This plate closes the rear of a robot's forearm and carries three servo motors of 8 kg each. Datum: the forearm's shaft axis on the housing's rear face; x up, y sideways.

Motors: 126 square, Ø110 pilot, four Ø9 holes on Ø130, shaft 40 long. One sits at (0, 0) and drives a rod that ends 10 mm inside the housing; the shaft ends must not touch. Two sit at (−162, ±66) and drive belts, which are tensioned by moving each motor 1.5 mm either way.

The housing's rim is round at the top, radius 82, and 276 wide below, down to x = −238. It has M6 threads at (73, 0), (−45, ±98), (−162, ±129) and (−226, ±66), and Ø6 pin holes at (0, 79) and (−227, 0).

Spatter and dust outside. 300 a year.

The two kinds of motor need different depths. The rod's motor must stand back more than 40 − 10 = 30 mm, so the plate is 32 thick there, which leaves 2 mm between the shaft ends. Below x = −84 it is milled down to 15. The step also gives a lever something to push against when a belt is tensioned.

The upper bore is a close Ø110. The lower two are Ø113, which frees the pilots by 1.5 mm all round. Their motors take M6 threads rather than M8: an M6 screw in the motor's 9 mm hole has the same 1.5 mm of play. Its 10 mm head barely covers that hole, so each of these screws gets a hard washer, 17 wide and 3 thick.

Seven counterbored screws leave 8 mm of metal under each head. The lower four counterbores lie half outside the motors' edges, and at (−162, ±129) only 0.2 mm of face is left between counterbore and motor bore, which alone won't keep dust out of the housing. So those four are filled flush with silicone flange sealant once their screws are tight, and the lower motors are bedded in it and tensioned while it is wet. The seal there then reaches from the bore's mouth to the motor's edge, 63 − 57.3 = 5.7 mm, or 4.2 mm where the motor is moved 1.5 mm inward. The anaerobic kind stays liquid where air reaches it. A motor that is moved later to tension its belt again must be bedded afresh. Two reamed holes in the back take the locating pins.

I mill it from 6061-T6 plate in two set-ups. At 300 a year a casting would still need all these faces and bores machined.

The model, in CadQuery:

```python
"""Motor plate."""

import math
import cadquery as cq

DRILL_POINT = 140


def polar(radius, angle, centre=(0, 0)):
    return centre[0] + radius * math.cos(math.radians(angle)), centre[1] + radius * math.sin(math.radians(angle))


def ring(pitch_circle, count, first=0, centre=(0, 0)):
    return [polar(pitch_circle / 2, first + 360 * k / count, centre) for k in range(count)]


def grid(xs, ys):
    return [(x, y) for x in xs for y in ys]


def both(value):
    return -value, value


LEAD_IN = 0.8
CLEARANCE = 6.6
COUNTERBORE = 11
MOTOR_PILOT, MOTOR_PITCH_CIRCLE = 110, 130
LOWER_MOTOR_DROP, LOWER_MOTOR_SPREAD = 162, 66
PLATE_THICKNESS, PLATE_BOSS, PLATE_STEP = 15, 32, -84
PLATE_SCREWS = grid((-226,), both(66)) + grid((-162,), both(129))
PLATE_BOSS_SCREWS, PLATE_DOWELS = [(73, 0), *grid((-45,), both(98))], [(-227, 0), (0, 79)]
LOWER_MOTORS = grid((-LOWER_MOTOR_DROP,), both(LOWER_MOTOR_SPREAD))
MOTOR_SHIFT = 1.5  # each way: a lower motor is levered off the plate's step to tension its belt, then screwed tight
LOWER_MOTOR_SCREW, WRIST_MOTOR_SCREW = 6, 8  # the M6 screws stand on hard washers, 17 wide and 3 thick
DOWEL, DOWEL_DRILL, DOWEL_DEPTH = 6, 5.85, 10


def outline(circles):
    """Lines and arcs anticlockwise round circles (x, y, r)."""
    pairs = list(zip(circles, (*circles[1:], circles[0])))
    normals = [math.degrees(math.atan2(b[1] - a[1], b[0] - a[0]) - math.acos((a[2] - b[2]) / math.dist(a[:2], b[:2]))) for a, b in pairs]
    path = cq.Workplane("XY").moveTo(*polar(circles[0][2], normals[-1], circles[0]))
    for k, (a, b) in enumerate(pairs):
        before, after = normals[k - 1], normals[k]
        turn = (after - before) % 360
        path = path.threePointArc(polar(a[2], before + turn / 2, a), polar(a[2], after, a))
        if k < len(pairs) - 1:
            path = path.lineTo(*polar(b[2], after, b))
    return path.close()


def arm_section(top, upper, lower, half, corner):
    """Round over the shafts, square below, with a shallow keel for draft."""
    side = half - corner
    return (0, 0, top), (upper, side, corner), (lower, side, corner), (lower - side / 30, 0, corner), (lower, -side, corner), (upper, -side, corner)


ARM_MOUTH = arm_section(82, -128, -197, 138, 38)

plate = outline(ARM_MOUTH).extrude(PLATE_BOSS)
plate = plate.cut(
    cq.Workplane("XY")
    .box(300, 300, PLATE_BOSS, centered=(False, True, False))
    .translate((PLATE_STEP - 300, 0, PLATE_THICKNESS))
)

# Lower motors and the screws beneath them
lower_pilot = MOTOR_PILOT + 2 * MOTOR_SHIFT
lower_motor_screws = [spot for motor in LOWER_MOTORS for spot in ring(MOTOR_PITCH_CIRCLE, 4, 45, motor)]
plate = (
    plate.copyWorkplane(cq.Workplane("XY", origin=(0, 0, PLATE_THICKNESS)))
    .pushPoints(LOWER_MOTORS)
    .cskHole(lower_pilot, lower_pilot + 2 * LEAD_IN, 90)
    .pushPoints(lower_motor_screws)
    .hole(LOWER_MOTOR_SCREW)
    .pushPoints(PLATE_SCREWS)  # filled flush with silicone flange sealant before the lower motors go on
    .cboreHole(CLEARANCE, COUNTERBORE, PLATE_THICKNESS - 8)
)

# Wrist motor and the screws through the boss
plate = (
    plate.copyWorkplane(cq.Workplane("XY", origin=(0, 0, PLATE_BOSS)))
    .pushPoints([(0, 0)])
    .cskHole(MOTOR_PILOT, MOTOR_PILOT + 2 * LEAD_IN, 90)
    .pushPoints(ring(MOTOR_PITCH_CIRCLE, 4, 45))
    .hole(WRIST_MOTOR_SCREW)
    .pushPoints(PLATE_BOSS_SCREWS)
    .cboreHole(CLEARANCE, COUNTERBORE, PLATE_BOSS - 8)
)

# Reamed dowel holes from below
dowel_tip = DOWEL_DEPTH + DOWEL_DRILL / 2 / math.tan(math.radians(DRILL_POINT / 2))
dowel_hole = (
    cq.Workplane("XZ")
    .polyline([(0, 0), (DOWEL / 2, 0), (DOWEL / 2, DOWEL_DEPTH), (DOWEL_DRILL / 2, DOWEL_DEPTH), (0, dowel_tip)])
    .close()
    .revolve(360, (0, 0), (0, 1))
)
for x, y in PLATE_DOWELS:
    plate = plate.cut(dowel_hole.translate((x, y, 0)))

result = plate
```
